- The visible outer half of a driven toy wheel that looks like a complete 90 mm ball, orange with a white tyre.
- Datum: the ball's centre; positive is outward along the axle.
- Inner half: ABS, ends at 0, with a tongue of 83.9 mm outside diameter, about 1 thick, reaching 1.5 past it. The two halves are never taken apart.
- Tyre: soft sleeve with a ball-shaped outside and bore, moulded to radii of 45 and 42.7, reaching to 32 on this side, where it must end nearly flush against the orange. It grips by its own stretch.
- The axle's 4 mm tip reaches to 6.5, with a 7 mm clip at 3.
- Load: 15 N on the whole wheel, and up to 0.3 N m of torque.
- Knocks against furniture, and toy drop tests.
- No coating that can chip.
- 40,000 needed yearly.

Half a ball with no hub is all this piece has to be, since the axle ends just past the centre. It is moulded in orange ABS, which needs no paint and can be cemented to the inner half.

The wall is 2 mm. Under the tyre the outside is part of a ball of 43 mm radius, 0.3 mm over the tyre's bore, so the tyre grips and stands about 0.3 mm proud of the orange. A step of 31.6 mm radius then leads out to the full 45 mm ball at 32 mm. It gives the tyre a clean edge and stops it creeping toward the cap.

At the open end an 84 mm recess, 1.5 mm deep, takes half the wall and receives the other half's tongue. The cement there has little to do: 0.3 N m at 42 mm radius is 7 N, spread over some 400 mm². The parting lies at the equator, so the tyre hides both gate and joint. The inside is left empty.

The part in FreeCAD (millimetres):

```python
"""Wheel outer."""

import math
import FreeCAD as App
import Part
from FreeCAD import Vector

THIN_WALL = 2.0  # gearbox, wheels and small covers
DRAFT = 1.0  # degrees
WHEEL_R = 45
TYRE_HALF = 32
TYRE_T = 2


def slope(degrees):
    return math.tan(math.radians(degrees))


def arc(start, end):
    """An arc about the origin."""
    middle = (start + end).normalize() * start.Length
    return Part.Arc(start, middle, end).toShape()


def wheel_body(inset):
    """Half a ball: an orange cap, and a smaller band that lies under the tyre."""
    rim = math.sqrt(WHEEL_R ** 2 - TYRE_HALF ** 2) - inset
    cap_r = WHEEL_R - inset
    band_r = WHEEL_R - TYRE_T - inset
    t = slope(DRAFT)
    base = rim + TYRE_HALF * t

    def on_cone(ball_r):
        """The point where the drafted side of the cap meets a ball."""
        z = (base * t + math.sqrt(ball_r ** 2 * (1 + t ** 2) - base ** 2)) / (1 + t ** 2)
        return Vector(base - z * t, 0, z)

    centre = Vector(0, 0, 0)
    foot = Vector(band_r, 0, 0)
    low, high = on_cone(band_r), on_cone(cap_r)
    top = Vector(0, 0, cap_r)
    outline = Part.Wire([
        Part.LineSegment(centre, foot).toShape(),
        arc(foot, low),
        Part.LineSegment(low, high).toShape(),
        arc(high, top),
        Part.LineSegment(top, centre).toShape(),
    ])
    return Part.Face(outline).revolve(centre, Vector(0, 0, 1), 360)


tongue = WHEEL_R - TYRE_T - THIN_WALL / 2
half = wheel_body(0).cut(wheel_body(THIN_WALL))
half = half.cut(Part.makeCylinder(tongue, 1.5))

result = half.removeSplitter()
Part.show(result)
```
